This part carries a 400 W servo motor on its machine and takes its heat away. Datum: mounting face and shaft axis, millimetres rearward.

- Machine: 60 square, pilot 50 h7 x 3, M4 on a 70 circle, driven from behind; 28 mm oil seal, 4.5 deep from the pilot's face; 14 mm shaft.
- Bearing 35 x 11 from 4.7, a 1.7 wave washer ahead; 314 N radial.
- Stator 56.08 across, 20.7 to 55.7; windings reach 5.3 further. Peak 4.46 N m. A 1.5 pin at 55, top centre, clocks it.
- Rear cover at 67.5: 56 mm spigot, 3.5 long; M3 screws at (16.8, 26.7) and its quarter-turns, entering 5.7.
- Top, 30 above the axis: hood, M2 at 53.7 and 65.2, ±12.9; receptacle, M2 at 59.45, ±11.2, nose 16.8 x 3.8 at 62; M3 earth screw at 55.8, +6.5, its eye 2.4 up.

IP65, apart from the shaft's exit. 100,000 a year.

One piece has to tie pilot, bearing and stator together, seal, and conduct heat. At this volume I die-cast it in A380 and turn the pilot, the seats and the end faces. The outside takes four side slides, which part in the corner reliefs. The reliefs' flanks and the flange's back lie along the slides' travel and would drag if they were straight, so both have 1° of draft: over 10 mm each flank gives up 0.17 mm, and the flange thins from 6.5 to 6.3 mm at its edge. M4 heads would sit askew on that slope, so their seats are spot-faced 8 mm wide from behind, which leaves 6 mm under them.

The 56 mm bore leaves 2 mm of wall at the four flats. The stator is 0.08 mm larger and goes in with the frame hot, against a shoulder at 20.7. The corners are relieved 10 x 10 behind the flange, so that M4 heads and a key pass. The flange's corners are rounded to 4 mm through its whole thickness; left square, they would be sharp and stand 1.7 mm further out. The lobes between the reliefs hold the M3 threads, with at least 1.4 mm of metal round them.

The bearing boss has a 3 mm wall, and six ribs tie it to the end wall. Its rim slopes away to clear the windings. The room round it is cored with draft.

The hood's M2 holes lie 12.9 off centre, where the wall is about 5 mm thick, so they stay blind. The earth screw gets a boss 2.4 mm high.

The part in build123d (millimetres):

```python
"""Frame."""

import math
from build123d import *

SQUARE = 60
FLANGE_T, FLANGE_CORNER, FLANGE_EDGE, FLANGE_BLEND, BLEND_SUNK = 6.5, 4, 0.4, 1, 0.25
PILOT_D, PILOT_H = 50, 3
MOUNT_CIRCLE, MOUNT_HOLE = 70, 4.5
MOUNT_SEAT_D, MOUNT_SEAT_X = 8, 6  # spot-faces for the M4 heads
FACE_GROOVE_IN, FACE_GROOVE_OUT, FACE_GROOVE_DEEP, FACE_GROOVE_SLOPE = 18, 23.5, 1.3, 0.7
SEAL_SEAT_D, SEAL_SEAT_X, SHAFT_HOLE_D = 28, 1.5, 18
LEAD_IN, EDGE_BREAK = 0.5, 0.3
RELIEF, RELIEF_HOLLOW, RELIEF_EDGE = 20, 5, 2  # corner reliefs, behind the mounting holes
SLIDE_DRAFT = 1  # on the faces that lie along the side slides' travel
SEAM_X = 67.5
TIE_POINTS = [(-26.7, 16.8), (16.8, 26.7), (26.7, -16.8), (-16.8, -26.7)]
THREAD = {2: (0.4, 1.6, 2.4), 2.5: (0.45, 2.05, 2.9), 3: (0.5, 2.5, 3.4)}
TIE_TAP = 6.8
HOOD_TAP = 3.3
FRONT_BEARING = (15, 35, 11, 21.4)
WAVE_HIGH = 1.7
WAVE_X = 3
FRONT_BEARING_X = WAVE_X + WAVE_HIGH
COLLAR_X = FRONT_BEARING_X + FRONT_BEARING[2]
STATOR_D = 56
FRONT_BOSS_D, FRONT_BOSS_X, FRONT_WALL_X = 41, COLLAR_X, 3.5
POCKET_D, CORE_DRAFT = 54.3, 0.7
RIBS, RIB_T, RIB_X, RIB_DRAFT = 6, 3, 11, 3
LEAD_SLOT, LEAD_SLOT_X = (17, 4), 62
STATOR_PIN, STATOR_PIN_X = (1.5, 4, 0.3), 55  # spring pin that clocks the stator: across, long, wall
STACK_X = COLLAR_X + 5
BORE_D = 37.5
HOOD_L = 20
HOOD_X = SEAM_X - HOOD_L / 2
HOOD_SCREW_POINTS = [(x, y) for x in (-3.8, 7.7) for y in (-12.9, 12.9)]
POWER_EAR_Y = 11.2
EARTH_POINT = (55.8, 6.5)
EARTH_BOSS_D = 6
EARTH_BOSS_H = 2.4
ON_FLOOR = (Align.CENTER, Align.CENTER, Align.MIN)


def tan(degrees):
    return math.tan(math.radians(degrees))


def polar(radius, degrees):
    return radius * math.cos(math.radians(degrees)), radius * math.sin(math.radians(degrees))


def circle_of(radius, angles):
    return [polar(radius, angle) for angle in angles]


def outline(points, plane=Plane.XZ):
    """A closed polygon; on XZ its points are (radius, z), ready to revolve."""
    with BuildSketch(plane) as sketch:
        with BuildLine():
            Polyline(*points, close=True)
        make_face()
    return sketch.sketch


def drilled_depth(size, thread):
    """The tap drill runs one and a half pitches past the thread."""
    return thread + 1.5 * THREAD[size][0]


def tapped_hole(size, thread):
    """Half section of a blind tapped hole whose mouth is at z = 0."""
    core, floor = THREAD[size][1] / 2, drilled_depth(size, thread)
    return [(0, 0), (size / 2, 0), (size / 2, -thread), (core, -thread), (core, -floor), (0, -floor - core * tan(20))]


def solid_of(points):
    with BuildPart() as body:
        revolve(outline(points), Axis.Z)
    return body.part


def body_outline(z, inset=0, flats=0):
    """The body's cross section: a square with relieved corners, whose four lobes narrow outward. Its inset and the stock on its flats are both nil here."""
    end, root = SQUARE / 2 + flats - inset, RELIEF - inset
    tip = root - (end - root) * tan(SLIDE_DRAFT)
    half = [(end, -tip), (end, tip), (root, root), (tip, end), (-tip, end), (-root, root)]
    with BuildSketch(Plane.XY.offset(z)) as section:
        with BuildLine():
            Polyline(*half, *[(-x, -y) for x, y in half], close=True)
        make_face()
        fillet([v for v in section.vertices() if max(abs(v.X), abs(v.Y)) > RELIEF + 1], RELIEF_EDGE - inset)
        fillet([v for v in section.vertices() if abs(abs(v.X) - abs(v.Y)) < 0.01], RELIEF_HOLLOW + inset)
    return section.sketch


MOUNT_POINTS = circle_of(MOUNT_CIRCLE / 2, (45, 135, 225, 315))
ON_TOP = Plane((0, SQUARE / 2, 0), x_dir=(0, 0, 1), z_dir=(0, 1, 0))  # the frame's top face: along, across
FRAME_TOP_POINTS = [(HOOD_X + x, y) for x, y in HOOD_SCREW_POINTS]
HOOD_BAY_X = sum(x for x, y in HOOD_SCREW_POINTS) / 4
POWER_EAR_POINTS = [(HOOD_X + HOOD_BAY_X, y) for y in (-POWER_EAR_Y, POWER_EAR_Y)]
PILOT_PROFILE = [(PILOT_D / 2 - EDGE_BREAK, -PILOT_H), (PILOT_D / 2, EDGE_BREAK - PILOT_H), (PILOT_D / 2, 0)]
SEAL_SEAT_PROFILE = [(SEAL_SEAT_D / 2 + LEAD_IN, -PILOT_H), (SEAL_SEAT_D / 2, LEAD_IN - PILOT_H), (SEAL_SEAT_D / 2, SEAL_SEAT_X), (SHAFT_HOLE_D / 2, SEAL_SEAT_X), (SHAFT_HOLE_D / 2, WAVE_X)]
FRONT_SEAT_PROFILE = [(FRONT_BEARING[1] / 2 + LEAD_IN, FRONT_BOSS_X), (FRONT_BEARING[1] / 2, FRONT_BOSS_X - LEAD_IN), (FRONT_BEARING[1] / 2, WAVE_X)]
STATOR_SEAT_PROFILE = [(STATOR_D / 2 + 0.4, SEAM_X), (STATOR_D / 2, SEAM_X - 0.7), (STATOR_D / 2, STACK_X), (POCKET_D / 2, STACK_X)]
FACE_GROOVE_PROFILE = [(FACE_GROOVE_IN, -PILOT_H), (FACE_GROOVE_IN + FACE_GROOVE_SLOPE, FACE_GROOVE_DEEP - PILOT_H),
                       (FACE_GROOVE_OUT - FACE_GROOVE_SLOPE, FACE_GROOVE_DEEP - PILOT_H), (FACE_GROOVE_OUT, -PILOT_H)]
ROOM_OUT, ROOM_IN = POCKET_D / 2 - (STACK_X - FRONT_WALL_X) * tan(CORE_DRAFT), FRONT_BOSS_D / 2 + (FRONT_BOSS_X - FRONT_WALL_X) * tan(RIB_DRAFT)
FRONT_ROOM_PROFILE = [(ROOM_OUT, FRONT_WALL_X + 1), (ROOM_OUT - 1, FRONT_WALL_X), (ROOM_IN + 1, FRONT_WALL_X), (ROOM_IN, FRONT_WALL_X + 1),
                      (FRONT_BOSS_D / 2, FRONT_BOSS_X - (FRONT_BOSS_D - BORE_D) / 2), (BORE_D / 2, FRONT_BOSS_X)]


def front_ribs():
    """They tie the bearing boss to the wall"""
    with BuildPart() as ribs:
        with BuildSketch(Plane.XY.offset(FRONT_WALL_X)):
            with PolarLocations((FRONT_BOSS_D + POCKET_D) / 4, RIBS):
                Rectangle((POCKET_D - FRONT_BOSS_D) / 2 + 2, RIB_T)
        extrude(amount=RIB_X - FRONT_WALL_X, taper=RIB_DRAFT)
    return ribs.part


def behind_flange():
    """The room behind the flange on one side; the flange's back falls away along that side's slide."""
    with BuildPart() as room:
        extrude(outline([(0, FLANGE_T + RELIEF * tan(SLIDE_DRAFT)), (SQUARE, FLANGE_T - (SQUARE - RELIEF) * tan(SLIDE_DRAFT)), (SQUARE, 2 * FLANGE_T)]), amount=SQUARE, both=True)
    return room.part


def flange_blends():
    """The rounds between the flange's back and the four corner reliefs. They rise from a level slab, sunk in the sloping back."""
    with BuildPart() as blends:
        with BuildSketch(Plane.XY.offset(FLANGE_T - 1)):
            Rectangle(SQUARE + 4, SQUARE + 4)
        extrude(amount=1 - BLEND_SUNK)
        extrude(body_outline(FLANGE_T - BLEND_SUNK), amount=2 * FLANGE_BLEND, dir=(0, 0, 1))
        fillet([edge for edge in blends.edges().group_by(Axis.Z)[2] if max(abs(edge.center().X), abs(edge.center().Y)) < SQUARE / 2 + 1], FLANGE_BLEND)
        with BuildSketch():  # within the flange's own rounded corners
            RectangleRounded(SQUARE - 0.1, SQUARE - 0.1, FLANGE_CORNER)
        extrude(amount=SQUARE, mode=Mode.INTERSECT)
        Cylinder(STATOR_D / 2, SQUARE, mode=Mode.SUBTRACT)
    return blends.part


def earth_boss(height=EARTH_BOSS_H):
    with BuildPart() as boss:
        with Locations(ON_TOP.location * Pos(*EARTH_POINT)):
            Cone(EARTH_BOSS_D / 2, EARTH_BOSS_D / 2 - height * tan(RIB_DRAFT), height, align=ON_FLOOR)
    return boss.part


with BuildPart() as frame:
    with BuildSketch():
        RectangleRounded(SQUARE, SQUARE, FLANGE_CORNER)
    extrude(amount=FLANGE_T)
    chamfer(frame.faces().sort_by(Axis.Z)[0].edges(), FLANGE_EDGE)
    with PolarLocations(0, 4):
        add(behind_flange(), mode=Mode.SUBTRACT)
    extrude(body_outline(FLANGE_T - 1), amount=SEAM_X - FLANGE_T + 1, dir=(0, 0, 1))  # rooted in the flange, below its sloping back
    add([flange_blends(), earth_boss()])
    revolve(outline([(0, -PILOT_H), *PILOT_PROFILE, (0, 0)]), Axis.Z)
    revolve(outline(FACE_GROOVE_PROFILE), Axis.Z, mode=Mode.SUBTRACT)
    # stator seat, the cored room for the end turns, and the bearing boss
    revolve(outline([(0, SEAM_X), *STATOR_SEAT_PROFILE, *FRONT_ROOM_PROFILE, *FRONT_SEAT_PROFILE, (0, WAVE_X)]), Axis.Z, mode=Mode.SUBTRACT)
    add(front_ribs())
    revolve(outline([(0, -PILOT_H), *SEAL_SEAT_PROFILE, (0, WAVE_X)]), Axis.Z, mode=Mode.SUBTRACT)
    with Locations(*MOUNT_POINTS):
        Cylinder(MOUNT_HOLE / 2, FLANGE_T, align=ON_FLOOR, mode=Mode.SUBTRACT)
        Cone(MOUNT_HOLE / 2 + EDGE_BREAK, MOUNT_HOLE / 2, EDGE_BREAK, align=ON_FLOOR, mode=Mode.SUBTRACT)
        with Locations((0, 0, MOUNT_SEAT_X)):
            Cylinder(MOUNT_SEAT_D / 2, FLANGE_T, align=ON_FLOOR, mode=Mode.SUBTRACT)
    with Locations(*[(x, y, SEAM_X) for x, y in TIE_POINTS]):
        add(solid_of(tapped_hole(3, TIE_TAP)), mode=Mode.SUBTRACT)
    # under the power hood: its four screws, the receptacle's two and its slot, the earth screw, and the stator's pin
    with Locations(ON_TOP):
        with Locations(*FRAME_TOP_POINTS):
            add(solid_of(tapped_hole(2, HOOD_TAP)), mode=Mode.SUBTRACT)
        for points, size in ((POWER_EAR_POINTS, 2), ([EARTH_POINT], 3), ([(STATOR_PIN_X, 0)], STATOR_PIN[0])):
            with Locations(*points):
                Cylinder(size / 2, 12, mode=Mode.SUBTRACT)
    with BuildSketch(ON_TOP):
        with Locations((LEAD_SLOT_X, 0)):
            SlotOverall(*LEAD_SLOT, rotation=90)
    extrude(amount=-5, mode=Mode.SUBTRACT)

result = frame.part
```
